A washing head is slid by hand onto two parallel pins, 86 mm apart, which then carry it. Please design the pin; we need 1,000 a year.

Measure from the pin's rear end. It stands in a round seat of 8.05 mm diameter and 3 mm depth in an aluminium carrier. An M5 screw from behind reaches 8 mm into it. In front of the seat is a plastic block, 37 mm thick, with an 8 mm reamed bore. From its face, 40 mm from the rear end, the head's own holes begin: 8.05 mm in diameter and 50.5 mm deep, in PET; one is 0.4 mm wider sideways.

The head weighs 1.07 kg, with its centre of mass 86 mm in front of that face. Somebody may also lean on the middle of its front edge, 172 mm out, with 50 N. Users offer the head slightly askew, and wash liquid drips on the pins.

Bending at the block's face sizes the pin. The leaning hand gives 8.6 N m and the head's weight 0.9; shared by two pins, that is 4.75 N m each. On 8 mm diameter the stress is 94 MPa, less than half of what 303 stainless steel bears before yielding. 303 also turns well, though drips of bleach must be wiped off.

The pin is 90 mm long: 3 in the seat, 37 through the block and 50 in the head. That long engagement keeps the head's tilt small: 38 mm of it are at full diameter, so 0.05 mm of play lets the front edge, 172 mm out, drop by about 0.2 mm. The outside is ground after turning, since it has to fit a reamed bore and slide in plastic.

The last 12 mm taper to 5 mm, so the tip finds its hole when the head is up to 1.5 mm off line. At the rear a 0.4 mm chamfer eases it into its seat, and an M5 thread 10 mm deep takes the screw.

The model, in FreeCAD:

```python
"""Docking pin. Ground; about its tapped end. The long nose finds its hole in a head that is offered askew."""

import math
import FreeCAD as App
import Part
from FreeCAD import Vector

DOCK_PIN = (8, 90)
DOCK_NOSE = (5, 12)
DOCK_THREAD = (5, 10)
G_EIGHTH = 9.728
G_PITCH = 0.907
G_CORE = 8.8
PITCH = {3: 0.5, 4: 0.7, 5: 0.8, 6: 1, G_EIGHTH: G_PITCH}
CORE = {3: 2.5, 4: 3.3, 5: 4.2, 6: 5, G_EIGHTH: G_CORE}
DRILL_POINT, LEAD_IN = 140, 0.4
DOWN = App.Rotation(Vector(1, 0, 0), 180)


def turned(profile):
    """A solid of revolution about z, from (radius, z)."""
    points = [Vector(r, 0, z) for r, z in profile]
    face = Part.Face(Part.makePolygon(points + points[:1]))
    return face.revolve(Vector(0, 0, 0), Vector(0, 0, 1), 360)


def tapped(mouth, d, depth, way):
    """A blind thread is drilled three pitches deeper."""
    end_r, end_z = CORE[d] / 2, -depth - 3 * PITCH[d]
    point = end_r / math.tan(math.radians(DRILL_POINT / 2))
    cutter = turned([(0, 0), (d / 2, 0), (d / 2, -depth), (end_r, -depth), (end_r, end_z), (0, end_z - point)])
    cutter.Placement = App.Placement(mouth, way)
    return cutter


(d, length), (nose_d, nose_l) = DOCK_PIN, DOCK_NOSE
pin = turned([(0, 0), (d / 2 - LEAD_IN, 0), (d / 2, LEAD_IN), (d / 2, length - nose_l), (nose_d / 2, length), (0, length)])
pin = pin.cut(tapped(Vector(0, 0, 0), *DOCK_THREAD, DOWN))

result = pin
Part.show(result)
```
